- The body of a fighting puppet about 250 mm tall, with a balloon for a head. It swings on cord beside a boom.
- Datum: the shoulder cord's axis, Z up, X to the puppet's front.
- A 2 mm shoulder cord crosses from side to side at Z 0; a 2 mm hip cord runs parallel to it at Z −77 and carries both legs, about 60 g.
- The balloon weighs 2 g and is tied off. Its knot is about 7 mm across, and the neck pulls thin when stretched. It must stand upright on top and be swapped in seconds, without tools.
- Blocks knock against it in play.
- Room: 45 mm front to back, 35 mm wide, 110 mm high.
- 200 a year, from a small woodworking shop; indoor use.

I saw it from pine, 36 × 30 mm and 98 mm long: light, and big enough to read as a chest. The long edges are rounded to 6 mm and the ends to 5 mm, so knocks don't chip them. Both cords get 3 mm holes, loose enough to swing. The shoulder hole's axis lies 12 mm below the top, and the hip hole's 9 mm above the bottom.

The balloon needs no clip. A saw cut 0.8 mm wide and 9 mm deep runs front to back across the top, and the stretched neck slips into it. It stops 1.5 mm above the shoulder hole. Under the cut, an 8 mm pocket enters from the back, 12 mm deep, and takes the knot, which can't follow the neck up through the cut. The pocket rises 10 degrees inward, so the neck's pull draws the knot further in. Its drilled end stops about 3 mm short of the shoulder hole.

The part in CadQuery (millimetres):

```python
"""Torso."""

import cadquery as cq

CORD_HOLE = 3
DRILL_POINT = 0.3  # of the diameter, at the floor of a blind hole
TORSO_DEPTH, TORSO_W, TORSO_L, TORSO_R, TORSO_END_R = 36, 30, 98, 6, 5
NECK, SEAT = 12, 9  # shoulder hole to the top, hip hole to the bottom
HIP_Z = NECK + SEAT - TORSO_L
BALLOON_SLIT, BALLOON_SLIT_DEPTH = 0.8, 9  # the balloon is the head
POCKET_D, POCKET_DEPTH, POCKET_Z, POCKET_RISE = 8, 12, 1, 10  # its knot slides in from the back, and the stretched neck draws it inward


def blind_hole(diameter, depth):
    """What a twist drill takes out, from the origin along Z."""
    return (
        cq.Workplane("XZ")
        .polyline([(0, -1), (diameter / 2, -1), (diameter / 2, depth), (0, depth + DRILL_POINT * diameter)])
        .close()
        .revolve(360, (0, 0), (0, 1))
    )


knot_pocket = (
    blind_hole(POCKET_D, POCKET_DEPTH)
    .rotate((0, 0, 0), (0, 1, 0), 90 - POCKET_RISE)
    .translate((-TORSO_DEPTH / 2, 0, POCKET_Z))
)

cord_holes = (
    cq.Workplane("XZ")
    .pushPoints([(0, 0), (0, HIP_Z)])
    .circle(CORD_HOLE / 2)
    .extrude(TORSO_W, both=True)
)

# the balloon's neck stands up through it
balloon_slit = cq.Workplane("XY", origin=(0, 0, NECK)).box(2 * TORSO_DEPTH, BALLOON_SLIT, 2 * BALLOON_SLIT_DEPTH)

torso = (
    cq.Workplane("XY", origin=(0, 0, NECK - TORSO_L))
    .box(TORSO_DEPTH, TORSO_W, TORSO_L, centered=(True, True, False))
    .edges("|Z")
    .fillet(TORSO_R)
    .faces("<Z or >Z")
    .edges()
    .fillet(TORSO_END_R)
    .cut(cord_holes)
    .cut(balloon_slit)
    .cut(knot_pocket)
)

result = torso
```
